Two arms on a common shaft push a circuit breaker 50 mm in and out of its cradle. Design one arm for both sides, 6,000 a year.

- Shaft: hexagon, 14 mm across flats. With the breaker connected, one corner points horizontally to the rear.
- Link pin: 46 mm from the shaft's axis, 19.5° above that corner's direction when connected. Its root is 10 mm in diameter. The link, 32 mm long, then lies in line with the arm, so a short-circuit's push can't turn the shaft.
- The arm swings 72° upward to disconnected. There a lug in the arm's own plane stands 14 mm behind the pin's centre.
- The pan lies 20.7 mm below the shaft's axis.

Normally the arms share 50 Nm; if one side jams, one arm takes it all, 1.09 kN at the pin. Indoors, −5 to 40 °C.

A flat plate is enough, because every force acts in or beside its plane. It is blanked from 4.76 mm S355 and zinc plated. With no bend or one-sided feature, the same piece serves left and right.

The hexagon hole is 14.15 mm across flats and fixes the arm's angle. The arm leaves it at 19.5° to a corner, which brings arm and link into line when the breaker is connected.

The hub is 28 mm across and clears the pan by 6.7 mm. The arm is 21 mm wide, and 6 mm fillets blend the two. With one side jammed, 1090 N acts 32 mm from the hub's edge. The stress there is 1090 × 32 / (4.76 × 21² / 6) = 100 MPa, well inside S355.

The rounded end has a radius of 10.5 mm. That leaves about 5.5 mm of steel round the pin hole, and 3.5 mm from end to lug when disconnected.

The model, in FreeCAD:

```python
"""Racking arm."""

import math
import FreeCAD as App
import Part
from FreeCAD import Vector

PLATE5 = 4.76
STUD_HOLE = 10.1
CROSS_HEX = 14
RACK_ARM, ARM_ANGLE = 46, 19.5

O = Vector(0, 0, 0)
X = Vector(1, 0, 0)
HUB_R, ARM_R, BLEND_R = 14, 21 / 2, 6


def flip(p):
    """The point on the other side of the arm's centre line."""
    return Vector(p.x, p.y, -p.z)


# Outline with the arm along y, its corners at the hub rounded
centre = Vector(0, math.sqrt((HUB_R + BLEND_R) ** 2 - (ARM_R + BLEND_R) ** 2), ARM_R + BLEND_R)
on_hub = centre * (HUB_R / (HUB_R + BLEND_R))
on_side = centre - Vector(0, 0, BLEND_R)
middle = centre + (on_hub + on_side - centre * 2).normalize() * BLEND_R
end = Vector(0, RACK_ARM, ARM_R)

outline = Part.Wire([
    Part.Arc(on_hub, Vector(0, -HUB_R, 0), flip(on_hub)).toShape(),
    Part.Arc(flip(on_hub), flip(middle), flip(on_side)).toShape(),
    Part.LineSegment(flip(on_side), flip(end)).toShape(),
    Part.Arc(flip(end), Vector(0, RACK_ARM + ARM_R, 0), end).toShape(),
    Part.LineSegment(end, on_side).toShape(),
    Part.Arc(on_side, middle, on_hub).toShape(),
])
arm = Part.Face(outline).extrude(X * PLATE5)
arm = arm.cut(Part.makeCylinder(STUD_HOLE / 2, PLATE5, Vector(0, RACK_ARM, 0), X))
arm = arm.rotated(O, X, ARM_ANGLE)

# The hexagon keeps a corner on +y
corner_r = (CROSS_HEX + 0.15) / 2 / math.cos(math.radians(30))
corners = [Vector(0, corner_r * math.cos(math.radians(a)), corner_r * math.sin(math.radians(a)))
           for a in range(0, 360, 60)]
hexagon = Part.Face(Part.makePolygon(corners + corners[:1])).extrude(X * PLATE5)

result = arm.cut(hexagon)
Part.show(result)
```
